Sixteen battery cells stand face to face in a row that is clamped to a fixed length, and this part fills each of the fifteen 1.5 mm gaps and keeps the row under pressure. The cell faces are 148 mm wide and 130 mm high, with 1.5 mm radii on their upright edges; the row should be pressed with about 1.5 kN when new, and with no more than 5 kN once every cell has swollen by 3%, or 0.66 mm. The row sits in a closed case in a garage, where a failing cell may start a fire, and we need 900,000 parts a year.

The gap needs a spring as large as the cell's face, so I use a sheet of flame-retardant polyurethane foam. It is cut from the roll with a steel-rule die, which needs no mould.

- The foam is 2 mm thick when free and 1.5 mm when fitted. I choose a grade that gives 80 kPa there: 0.08 x 144 x 126 = 1.45 kN.
- If all the cells swell, each gap loses 16 x 0.66 / 15 = 0.7 mm. That leaves 0.8 mm of foam. Whether the force then stays below 5 kN has to be tested on samples.
- At 144 x 126 mm the pad ends 2 mm inside the cell's outline. In width it stays on the flat of the face, which is 148 - 3 = 145 mm.

The model, in CadQuery:

```python
"""Spacer."""

import cadquery as cq

CELL_W = 148
CELL_H = 130
SPACER_T = 2


def grown(size, by):
    return size[0] + 2 * by, size[1] + 2 * by


size = grown((CELL_W, CELL_H), -2)
radius = 2
thickness = SPACER_T

result = (
    cq.Workplane("XY")
    .rect(*size)
    .extrude(thickness)
    .edges("|Z")
    .fillet(radius)
)
```
